Control units are mounted on the outside of a robot's side panel, where stray balls and other robots' parts can reach them. They need protection, but the team must still read their status lights.

Taking the lower front post as zero, backward and upward:
- Four posts with M5 threads in their ends stand at 0 and 368 mm back, and at 0 and 390 mm up. Screws with 15 mm washers hold the part.
- The units reach from 16 to 466 mm back and from 0 to 386 mm up. The tallest, from 378 to 466 mm back, ends 9 mm below the posts' ends.
- The posts may be 1 mm out of place, and the hall's temperature varies by 30 degrees.
- Balls of 0.2 kg strike it. It must not shatter.
- Air must pass behind it, as the units' fans need it.
- Every 100 g counts.

One is needed each year.

Readable lights and no splinters point to clear polycarbonate. A flat sheet on the four posts protects the units and leaves all four edges open for the fans. A folded box would close those edges and add mass.

The sheet is 1.5 mm thick and measures 493 x 428 mm, about 0.38 kg. At 3 mm it would weigh twice that. Thin polycarbonate bends under a ball and springs back, but it is soft: as a beam over the posts, its rear edge gives about 7 mm per newton. A push of 1 to 2 N there brings it down the 9 mm onto the tallest unit, so a ball does too, and that unit's case must bear the rest of the blow. A 3 mm sheet would be eight times stiffer, yet a ball at 2 m/s would still push it that far.

It runs 112 mm past the rear posts, to 480 mm, because the rearmost unit ends at 466. That free edge is the most flexible place.

The four holes are 7.5 mm for M5 screws, which gives 1.25 mm all round. Over 368 mm, polycarbonate grows about 0.7 mm in 30 degrees, and the posts may be 1 mm out. The large washers cover the holes.

It is routed from sheet, with 10 mm corner radii so that no sharp corner sticks out.

The part in build123d (millimetres):

```python
"""Cover. x points forward, y up and z toward the posts; the lower front post is at x = 280, y = 630."""

from build123d import *

TUBE = 25.4
THIN_PANEL = 1.5
WIDE_HOLE = 7.5  # under a large washer: it takes up the posts' 1 mm, and the plastic's growth in the warm
MID_X = -88
FRONT_X = 280
FRONT_FACE = FRONT_X + TUBE / 2
COVER = (-200, FRONT_FACE, 612, 1040)
COVER_POSTS = [(x, z) for x in (MID_X, FRONT_X) for z in (630, 1020)]


def holes(d, places):
    """Round holes in the sketch that is being built."""
    with Locations(*places):
        Circle(d / 2, mode=Mode.SUBTRACT)


def sheet_between(x0, x1, y0, y1, radius, mode=Mode.ADD):
    """A rectangle with round corners in the sketch that is being built."""
    with Locations(((x0 + x1) / 2, (y0 + y1) / 2)):
        RectangleRounded(x1 - x0, y1 - y0, radius, mode=mode)


with BuildPart() as cover:
    with BuildSketch():
        sheet_between(*COVER, 10)
        holes(WIDE_HOLE, COVER_POSTS)
    extrude(amount=THIN_PANEL)

result = cover.part
```
